This housing joins a robot's lower arm to its forearm and holds the drives of elbow and roll; 300 a year, in dust and mist. From the elbow axis and the middle plane: the elbow reducer (124 mm spigot, 12 M6 on 135 mm) seats 52 mm toward the arm, its motor (70 mm pilot, 4 M6 on 90 mm, turned 30°) 27 mm the other way, with a 47 mm seal 8 mm inward of its face. The roll axis lies in the middle plane, 85 mm up, its reducer (90 mm spigot, 12 M4 on 102 mm) on a face 112 mm ahead; the roll motor's bracket bolts 15 mm behind (4 M4 at ±45 and ±11 mm), 162 mm up. An M32 conduit enters on the arm's side, the belt must be reachable, and the housing must strike buffers on the arm (110 mm down it from the elbow axis, faces 11.5 mm ahead of its centre line and 59.5 mm behind) 1° past both ends of 170° of travel, 74° folded and 96° stretched from square, with 700 N m peaks and 22 kN blows.

The shoulder motor lifts this piece at arm's length, so it is A356-T6. Sand casting gives closed rooms at 300 a year without costly tools.

A drum, 164 mm across, takes the elbow drive. Reducer and motor seat in it back to back, 79 mm apart, with a web between them that also holds the seal. A box with 7 mm side walls sits on top for the roll drive. It has a round nose in front for the reducer and an open back, through which the motor goes in on its bracket.

The mould parts on the middle plane. One core forms the box with its openings, the other the bores on the elbow axis. A hand hole of 34 by 56 mm in the roof lets the belt be fitted, seen and plucked.

Two cast lugs, which stand out from the drum, meet the arm's buffers flat. A web ties the root of the more slender one to the drum.

The part in build123d (millimetres):

```python
"""Elbow housing."""

import math
from functools import cache
from typing import NamedTuple
from build123d import *

ROLL_Z = 85  # axis 3 to axis 4
DRAFT, STOCK_DRAFT, STOCK = 1.5, 1.1, 3  # on cast faces, on faces that are machined later; machining stock
CUTTER = 20  # the end mill that clears flats
LEAD = 0.5  # lead-in chamfer of turned pieces and seats
RING_LEAD = (1, 1.73)  # 30 degree lead-in of a bore that an O-ring slides into: across, along
MARK_W, MARK_RUN = 4, 16  # zero marks: notches that line up under a 4 mm key
PITCHES = {3: 0.5, 4: 0.7, 5: 0.8, 6: 1, 8: 1.25, 10: 1.5, 12: 1.75, 16: 2}  # ISO metric coarse


class Holes(NamedTuple):
    """Like holes. Each place has its origin in the mouth and its z out of the metal."""

    places: list
    d: float
    depth: float
    kind: str = "drill"  # drill, ream, jig ream (to its floor), sink (flat floor), bore (milled), seat (bored to fit), tap (blind), tap through, slot
    pitch: float = 0  # of a fine thread
    lead: tuple = (LEAD, LEAD)  # of a seat
    run: float = 0  # of a slot, along the place's x


def spot(way, level, u=0, v=0):
    """The plane that looks along way ("+X" to "-Z") at that level; u and v are its other two coordinates."""
    k, origin, normal = "XYZ".index(way[1]), [u, v], [0, 0, 0]
    origin.insert(k, level)
    normal[k] = 1 if way[0] == "+" else -1
    return Plane(origin, x_dir=(1, 0, 0) if k else (0, 1, 0), z_dir=normal)


def spots(way, level, points):
    return [spot(way, level, *point) for point in points]


def polar(r, angle, at=(0, 0)):
    return at[0] + r * math.cos(math.radians(angle)), at[1] + r * math.sin(math.radians(angle))


def circle_of(d, count, start=0, at=(0, 0)):
    return [polar(d / 2, start + 360 * k / count, at) for k in range(count)]


def corners_of(du, dv, at=(0, 0)):
    return [(at[0] + a * du, at[1] + b * dv) for a, b in ((-1, -1), (1, -1), (1, 1), (-1, 1))]


def outline(corners):
    """A face through corners (u, v) or (u, v, radius)."""
    clockwise = sum(a[0] * b[1] - a[1] * b[0] for a, b in zip(corners, corners[1:] + corners[:1])) < 0
    with BuildSketch() as shape:
        Polygon(*[corner[:2] for corner in corners[:: -1 if clockwise else 1]], align=None)
        for u, v, *radius in corners:
            if radius:
                fillet(shape.vertices().sort_by_distance((u, v, 0))[0], radius[0])
    return shape.sketch


def oblong(u0, u1, v0, v1, radius=0):
    return outline([(u, v, radius)[: 3 if radius else 2] for u, v in ((u0, v0), (u1, v0), (u1, v1), (u0, v1))])


def spun(rows, plane=Plane.XY):
    """The solid that rows (r, z) or (r, z, radius) sweep about the plane's z."""
    with BuildPart() as body:
        revolve(Plane.XZ * outline(rows), axis=Axis.Z)
    return body.part.moved(plane.location)


def rod(d, start, end, plane=Plane.XY, taper=0):
    """A round from start to end along the plane's z; it narrows toward its end by taper degrees."""
    return spun([(0, start), (d / 2, start), (d / 2 - abs(end - start) * math.tan(math.radians(taper)), end), (0, end)], plane)


def drawn(sketch, plane, ahead, behind=0, edge=0, draft=DRAFT):
    """A sketch drawn with draft ahead of its plane and behind it; edge rounds the far rims."""
    with BuildPart() as body:
        for depth, back in ((behind, True), (ahead, False)):
            if depth:
                extrude(sketch, depth, taper=draft)
                if edge and depth > edge:
                    fillet(body.faces().sort_by(Axis.Z)[-1].edges(), edge)
                if back:
                    mirror(about=Plane.XY, mode=Mode.REPLACE)
    return body.part.moved(plane.location)


def roofed(solid, face, pull):
    """The solid, cut off at a face that lies along the pull, with draft to both sides of the parting."""
    for side in (1, -1):
        solid = solid.split(Plane(face.origin, z_dir=face.z_dir + Vector(pull) * side * math.tan(math.radians(STOCK_DRAFT))), Keep.BOTTOM)
    return solid


def blend(builder, solid, radius, above=-1000):
    """Adds a solid to the part that is being built, and fillets the seam above that z."""
    add(solid)
    fillet([e for e in builder.edges(Select.NEW) if e.bounding_box().max.Z > above], radius)


def pitch_of(holes):
    return holes.pitch or PITCHES[holes.d]


def pilot_of(holes):
    """Diameter and depth of the hole that is drilled before a blind thread is tapped, or a hole is reamed."""
    if holes.kind == "ream":
        return holes.d - 0.2, holes.depth + 3
    return holes.d - pitch_of(holes), holes.depth + 3 * pitch_of(holes)


def slot_room(r, run, depth):
    with BuildPart() as room:
        with BuildSketch():
            SlotCenterPoint((run / 2, 0), (0, 0), 2 * r)
        extrude(amount=-depth)
    return room.part


def cut(*patterns):
    """Drills, bores or taps each pattern in the part that is being built. Threads are plain, at the major diameter."""
    for holes in patterns:
        r, depth = holes.d / 2, holes.depth
        rows = [(r + holes.lead[0], 0), (r, -holes.lead[1])] if holes.kind == "seat" else [(r, 0)]
        rows.append((r, -depth))
        if holes.kind in ("tap", "ream"):
            core, depth = pilot_of(holes)
            rows += [(core / 2, -holes.depth), (core / 2, -depth)]
        tool = slot_room(r, holes.run, depth) if holes.kind == "slot" else spun([(0, 0), *rows, (0, -depth)])
        add([tool.moved(place.location) for place in holes.places], mode=Mode.SUBTRACT)


def radial_slot(way, level, r, angle, at, width, run, depth):
    start, end = (spot(way, level, *polar(radius, angle, at)) for radius in (r, r + run))
    return Holes([Plane(start.origin, end.origin - start.origin, start.z_dir)], width, depth, "slot", run=run)


def zero_mark(way, level, r, angle, at=(0, 0), depth=4):
    """A notch in a face, from that radius out through its rim."""
    return radial_slot(way, level, r, angle, at, MARK_W, MARK_RUN, depth)


class Motor(NamedTuple):
    """An AC servo motor with brake and absolute encoder. Its flange lies on z = 0, its shaft points to +z."""

    frame: float
    length: float
    cap: tuple  # encoder cap: diameter, length
    flange: float
    pilot: tuple  # diameter, height
    circle: float
    screw: int
    shaft: tuple  # diameter, length from the flange
    key: float
    sockets: list  # for power and encoder, on its +y side: x, y, z, thread


class Cycloid(NamedTuple):
    """A two-stage cycloidal reducer. Its output face lies on z = 0, the rest above it."""

    flange: tuple  # diameter, from, to
    body: tuple  # diameter, from, to
    output: tuple  # diameter, length
    case_holes: list
    case_screw: int
    output_holes: list
    output_screw: int
    face_ring: float  # bore of the O-ring in its output face


ELBOW_MOTOR = Motor(80, 150, (60, 26), 8, (70, 3), 90, 6, (19, 35), 6, [(0, 40, -112, 17), (0, 31, -138, 12)])  # 750 W
ELBOW_GEARBOX = Cycloid((145, 23, 43), (124, 7, 63), (96, 60), circle_of(135, 12, 15), 6, circle_of(70, 6), 10, 40)  # compact (N) series
ROLL_UNIT = (115, 90, 76, 9)
ROLL_CASE_HOLES = circle_of(102, 12)
ROLL_CENTRES = 76.9
GLAND_THREAD = (32, 1.5)
PLUG_THREAD = (10, 1)
LID_SIZE, HAND_HOLE, LID_SCREWS = (58, 66), (34, 56), (24, 22)  # the hand holes in lower arm and elbow housing


def motor_holes(motor, at=(0, 0), turn=0):
    return circle_of(motor.circle, 4, 45 + turn, at)


def extent_of(size, at=(0, 0), margin=0):
    """From and to, on both axes, of a rectangle about that point."""
    return tuple(middle + side * (length / 2 + margin) for length, middle in zip(size, at) for side in (-1, 1))


def gland_hole(place, depth):
    return Holes([place], GLAND_THREAD[0], depth, "tap through", GLAND_THREAD[1])


def plug_holes(places, depth):
    return Holes(places, PLUG_THREAD[0], depth, "tap through", PLUG_THREAD[1])


PAD_T = 20
PAD_PLATE_T = 3


def mill_flats(flats, height=40):
    """Takes the stock off each flat of the part that is being built; the cutter leaves round corners."""
    for way, level, (u0, u1, v0, v1) in flats.values():
        with BuildSketch(spot(way, level, (u0 + u1) / 2, (v0 + v1) / 2)) as reach:
            RectangleRounded(u1 - u0, v1 - v0, CUTTER / 2)
        extrude(reach.sketch, height, mode=Mode.SUBTRACT)


ARM_TOP_Y = 92
ARM_PILOT = 3  # how far the elbow reducer's output reaches into the lower arm
FINGER_AT, FINGER_SIZE = (24, 515), (25, 40, 76)  # the axis 3 stop on the lower arm: x and z from the shoulder axis, which lies 625 below axis 3; its size along x, z and y
ELBOW_MARK = (72, 234)  # radius, angle
DRUM_R, DRUM_Y, COVER_Y = 82, 88, -72  # the drum round axis 3: radius, its end at the arm, its face under the motor cover
NOSE_X, NOSE_R, BACK_X = -112, 65, 15  # the faces toward the forearm and under the rear cover
BOX_HALF, ROLL_MOTOR_Z = 57, ROLL_Z + ROLL_CENTRES
ELBOW_GEARBOX_Y = ARM_TOP_Y + ARM_PILOT - ELBOW_GEARBOX.flange[2]  # its seat
ELBOW_MOTOR_Y = -27  # its face
ELBOW_DRUM = [(0, COVER_Y - STOCK), (DRUM_R - 1.4, COVER_Y - STOCK), (DRUM_R, 0), (DRUM_R - 1.6, DRUM_Y, 2), (0, DRUM_Y)]
ELBOW_BOX = [(-74, -25), (-107, 34, 30), (-107, 205, 28), (BACK_X + 5, 205, 12), (BACK_X + 5, 20)]  # x, z
ELBOW_LOBE = [(-40, -20), (-72, -32), (-106, 38, 20), (-106, 78, 18), (-60, 101, 18), (-10, 76)]  # under the hood of the motor cover
ELBOW_FOLD, ELBOW_STRETCH, OVERRUN = -74, 96, 1  # ends of axis 3, from square to the lower arm; its buffers stand so much further
FINGER_REACH = FINGER_SIZE[0] / 2 + PAD_PLATE_T + PAD_T  # from the middle of the finger to the face of either buffer
FOLD_DOG = [(0, -66), (0, -123, 5), (34, -117, 5), (46, -52)]  # the lugs that meet those buffers: from the buffer's face, and along the arm from axis 3
STRETCH_DOG = [(0, -20), (-38, -74), (0, -80, 10), (0, -124, 5), (19, -124, 5), (31, -20)]  # a web ties its root to the drum
ELBOW_RIBS, ELBOW_RIB_Z = (-62, -12), 219  # pads on top, for the user's valves
ELBOW_GLAND = spot("+Y", 78, -16, 150)
CLAMP_BOSSES, CLAMP_BOSS_Y = [(-22, 108), (-62, 108)], 66  # under the gland, for the user's hose clamps
BELT_LID_AT, BELT_LID_Z = (-67, 0), 206  # the hand hole over the belt of axis 4
ELBOW_ROOM = [(-88, 30), (-88, 140, 4), (-100, 152, 6), (-100, 198, 22), (3, 198, 6), (3, 30)]  # x, z
ELBOW_MOUTH = (-39, 39, 106, 196, 6)  # y, z, corner radius
ELBOW_BORES = [(0, -82), (59, -82), (59, -30, 3), (13, -30), (13, -6), (59, -6, 5), (59, ELBOW_GEARBOX_Y + STOCK), (74.5, ELBOW_GEARBOX_Y + STOCK), (74.5, 95), (0, 95)]
ELBOW_WINDOW = (-66, 52)  # leads to the elbow motor
HOOD_TURN = 30  # of the motor and its cover about axis 3
COVER_SCREWS = [polar(75, HOOD_TURN + a) for a in (-180, -135, -90, -45, 0, 45)] + [(-96, 44), (-78, 83)]
BACK_SCREWS = corners_of(46, 41, (0, 151))
CRADLE_SCREWS = corners_of(45, 11)
SIDE_PLUG_AT = (-42, 128)
ELBOW_RECESS = Holes([spot("+Y", ELBOW_GEARBOX_Y + STOCK + 1)], 149, STOCK + 1, "bore")
ELBOW_GEARBOX_SEAT = Holes([spot("+Y", ELBOW_GEARBOX_Y)], ELBOW_GEARBOX.body[0], 22, "seat", lead=RING_LEAD)
ELBOW_GEARBOX_TAPS = Holes(spots("+Y", ELBOW_GEARBOX_Y, ELBOW_GEARBOX.case_holes), 6, 17, "tap")
ELBOW_GLAND_FACE = Holes([ELBOW_GLAND.offset(STOCK + 1)], 54, STOCK + 1, "bore")
ELBOW_GLAND_HOLE = gland_hole(ELBOW_GLAND, 12)
ELBOW_MOTOR_FACE = Holes([spot("-Y", ELBOW_MOTOR_Y - 7)], 116, 7, "bore")
ELBOW_MOTOR_SEAT = Holes([spot("-Y", ELBOW_MOTOR_Y)], ELBOW_MOTOR.pilot[0], 4, "seat")
ELBOW_SEAL_SEAT = Holes([spot("-Y", ELBOW_MOTOR_Y + 4)], 47, 11, "seat")
ELBOW_GEAR_WAY = Holes([spot("-Y", ELBOW_MOTOR_Y + 15)], 36, 7, "bore")
ELBOW_MOTOR_TAPS = Holes(spots("-Y", ELBOW_MOTOR_Y, motor_holes(ELBOW_MOTOR, turn=HOOD_TURN)), 6, 14, "tap")
ELBOW_COVER_TAPS = Holes(spots("-Y", COVER_Y, COVER_SCREWS), 4, 8, "tap")
ELBOW_SIDE_PLUG_FACE = Holes([spot("-Y", -64, *SIDE_PLUG_AT)], 22, 4, "sink")
ELBOW_SIDE_PLUG = plug_holes([spot("-Y", -60, *SIDE_PLUG_AT)], 11)  # a spare port into the dry belt room
NOSE_FACE = Holes([spot("-X", NOSE_X - 6, 0, ROLL_Z)], 2 * NOSE_R + 4, 6, "bore")
NOSE_SEAT = Holes([spot("-X", NOSE_X, 0, ROLL_Z)], ROLL_UNIT[1], 29, "seat")
NOSE_GEARBOX_TAPS = Holes(spots("-X", NOSE_X, [(y, z + ROLL_Z) for y, z in ROLL_CASE_HOLES]), 4, 12, "tap")
BACK_COVER_TAPS = Holes(spots("+X", BACK_X, BACK_SCREWS), 4, 8, "tap")
BACK_CRADLE_TAPS = Holes(spots("+X", BACK_X, [(y, ROLL_MOTOR_Z + z) for y, z in CRADLE_SCREWS]), 4, 8, "tap")
DRUM_PLUG_FACE = Holes([spot("+X", DRUM_R + 1, 14, 0)], 18, 3, "sink")
DRUM_PLUG = plug_holes([spot("+X", DRUM_R - 2, 14, 0)], 22)
ELBOW_RIB_TAPS = Holes(spots("+Z", ELBOW_RIB_Z, [(x, y) for x in ELBOW_RIBS for y in (-41, 41)]), 6, 10, "tap")
BELT_LID_TAPS = Holes(spots("+Z", BELT_LID_Z, corners_of(*LID_SCREWS, BELT_LID_AT)), 4, 14.5, "tap through")
CLAMP_BOSS_TAPS = Holes(spots("+Y", CLAMP_BOSS_Y, CLAMP_BOSSES), 6, 9, "tap")
HOUSING_MARK = zero_mark("+Y", DRUM_Y, *ELBOW_MARK)
ELBOW_FLATS = {
    "back": ("+X", BACK_X, (-68, 68, 98, 214)),
    "ribs": ("+Z", ELBOW_RIB_Z, (-78, 4, -54, 54)),
    "lid": ("+Z", BELT_LID_Z, extent_of((LID_SIZE[0] + 20, LID_SIZE[1] + 2), BELT_LID_AT)),
}


def elbow_dog(corners, angle, side):
    """The outline of a lug that lies flat on the finger's buffer on that side when axis 3 stands OVERRUN past that angle."""
    turn = angle + side * OVERRUN
    return outline([(*polar(v, turn + 90, polar(FINGER_AT[0] + side * (FINGER_REACH + u), turn)), *radius) for u, v, *radius in corners])


@cache
def elbow_blank():
    """The housing as cast, without its cores. The mould parts on y = 0."""
    with BuildPart() as housing:
        add(drawn(outline(ELBOW_BOX), Plane.XZ, BOX_HALF, BOX_HALF, edge=7, draft=STOCK_DRAFT))
        blend(housing, spun([(0, 50), (27, 50), (25, 81, 2), (0, 81)], ELBOW_GLAND.offset(-78)), 4)
        blend(housing, spun([(0, 50), (11, 50), (9.5, 63), (0, 63)], spot("-Y", 0, *SIDE_PLUG_AT)), 3)
        for place in spots("+Y", 0, CLAMP_BOSSES):
            blend(housing, spun([(0, 52), (9, 52), (8, CLAMP_BOSS_Y, 1.5), (0, CLAMP_BOSS_Y)], place), 2)
        blend(housing, roofed(rod(2 * NOSE_R, 80, 125, spot("-X", 0, 0, ROLL_Z)), spot("-X", NOSE_X - 4.5), (0, 1, 0)), 4)
        blend(housing, spun(ELBOW_DRUM, spot("+Y", 0)), 5)
        for x in ELBOW_RIBS:
            add(drawn(oblong(x - 11, x + 11, 195, ELBOW_RIB_Z + STOCK, 5), Plane.XZ, 48, 48, edge=3))
        add(drawn(outline(ELBOW_LOBE), Plane.XZ, STOCK - COVER_Y))
        for lug in (elbow_dog(FOLD_DOG, ELBOW_FOLD, -1), elbow_dog(STRETCH_DOG, ELBOW_STRETCH, 1)):
            add(drawn(lug, Plane.XZ, 8, DRUM_Y - 2, edge=2))
        add(drawn(oblong(*extent_of(LID_SIZE, BELT_LID_AT, 2)[:2], 190, BELT_LID_Z + STOCK, 3), Plane.XZ, LID_SIZE[1] / 2, LID_SIZE[1] / 2))
    return housing.part


@cache
def elbow_rooms():
    """What the cores keep free: the room of the axis 4 drive with its openings, and the bores on axis 3."""
    with BuildPart() as room:
        extrude(Plane.XZ * outline(ELBOW_ROOM), BOX_HALF - 7, both=True)
        add(spun([(0, -60), (68, -60), (68, 18), (81, 30), (81, 60), (0, 60)], spot("+Y", 0)), mode=Mode.SUBTRACT)
        extrude(spot("+X", -10) * oblong(*ELBOW_MOUTH), 32)
        add(rod(NOSE_SEAT.d - 2 * STOCK, 80, 119, spot("-X", 0, 0, ROLL_Z)))
        extrude(Plane.XY.offset(190) * oblong(*extent_of(HAND_HOLE, BELT_LID_AT), 5), 34)
        add(rod(24, 30, 77, spot("-Y", 0, *ELBOW_WINDOW)))
        add(spun([(0, -36), (23, -36), (20, -11, 4), (12, -11), (12, 5), (0, 5)], ELBOW_GLAND))
    return room.part, spun(ELBOW_BORES, spot("+Y", 0))


with BuildPart() as housing:
    add(elbow_blank())
    add(elbow_rooms(), mode=Mode.SUBTRACT)
    split(bisect_by=spot("+Y", COVER_Y))
    mill_flats(ELBOW_FLATS)
    cut(ELBOW_RECESS, ELBOW_GEARBOX_SEAT, ELBOW_GEARBOX_TAPS, ELBOW_GLAND_FACE, ELBOW_GLAND_HOLE, CLAMP_BOSS_TAPS, HOUSING_MARK)
    cut(ELBOW_MOTOR_FACE, ELBOW_MOTOR_SEAT, ELBOW_SEAL_SEAT, ELBOW_GEAR_WAY, ELBOW_MOTOR_TAPS, ELBOW_COVER_TAPS, ELBOW_SIDE_PLUG_FACE, ELBOW_SIDE_PLUG)
    cut(NOSE_FACE, NOSE_SEAT, NOSE_GEARBOX_TAPS)
    cut(BACK_COVER_TAPS, BACK_CRADLE_TAPS, DRUM_PLUG_FACE, DRUM_PLUG, ELBOW_RIB_TAPS, BELT_LID_TAPS)

result = housing.part
```
